- Carries the push of a small air cylinder to a crank pin, in the arm of a wearable support. Datum: the axis of that 8 mm pin, which runs in a bush 10 mm outside and 10 mm long.
- The piston has an M15 × 1 internal thread; the rod's tip ends 107.6 mm from the pin.
- A hydraulic speed limiter, 12 mm × 80 mm, lies inside the rod. The piston clamps it, with the end at the piston 111.1 mm from the pin.
- The gland has a 15.1 mm bore and a seal for a 15 mm rod. It goes on over the pin's end.
- The crank's face is 7 mm from the rod's axis, and passes under the rod near the pin as the joint turns.
- Push up to 710 N. Pull up to 700 N, if the arm is jerked up against the limiter.
- 52 mm stroke, many times an hour; 6,000 rods a year.

The limiter makes the rod a tube. A 12.1 mm bore in a 15 mm rod leaves 1.45 mm of wall, and less than 1 mm under the thread. I therefore turn it from 7075-T6, a strong aluminium, then grind it and hard-anodise it for the seal. Under the thread about 34 mm² remain, so 710 N gives 21 MPa.

The bore ends 31.1 mm from the pin, which lets the piston clamp the limiter's full 80 mm.

At full diameter the rod would run 0.5 mm into the crank. For the last 31 mm it is therefore 13 mm thick, which leaves 0.5 mm of air. No part of this end is thicker than the rod, so the gland slips over.

The eye is simply a 10 mm cross hole in that round end. A push goes from the solid shank straight into the bush. Only a pull loads the thin metal beside the hole: 700 N on 17 mm² is 41 MPa. The 2 mm bridge beyond the hole bends, at roughly 700 × 11 / 8 / (13 × 4 / 6) = 110 MPa, still low for this alloy.

CAD program (CadQuery, mm):

```python
"""Piston rod."""

import math
import cadquery as cq

CRANK_R = 30
FOOT = (107, -129)
SHORTEST = math.hypot(*FOOT) - CRANK_R
BARREL_FLOOR = 22
EYE_D = 13
EYE_PIN = 8
ROD_D = 15
PISTON_L = 14
DAMPER_D = 12
DAMPER_L = 80
DAMPER_SEAT = 3.5

ROD_THREAD = 7
ROD_TIP, ROD_FLOOR = (BARREL_FLOOR + 1 + z - SHORTEST for z in (PISTON_L - ROD_THREAD, DAMPER_SEAT + DAMPER_L))
ROD_BORE, ROD_NECK = DAMPER_D + 0.1, -27
ROD_PROFILE = [
    (ROD_D / 2 - 0.6, ROD_TIP),
    (ROD_D / 2, ROD_TIP + 0.6),
    (ROD_D / 2, ROD_NECK),
    (EYE_D / 2, ROD_NECK + 3),
    (EYE_D / 2, 6.5),
    (EYE_D / 2 - 0.5, 7),
]


def make_piston_rod():
    """Built about its eye, over which the gland goes on."""
    rod = (
        cq.Workplane("XZ")
        .polyline([(0, ROD_FLOOR), (ROD_BORE / 2, ROD_FLOOR), (ROD_BORE / 2, ROD_TIP), *ROD_PROFILE, (0, 7)])
        .close()
        .revolve(360, (0, 0, 0), (0, 1, 0))
    )
    eye = cq.Workplane("YZ").circle((EYE_PIN + 2) / 2).extrude(EYE_D, both=True)
    return rod.cut(eye)


result = make_piston_rod()
```
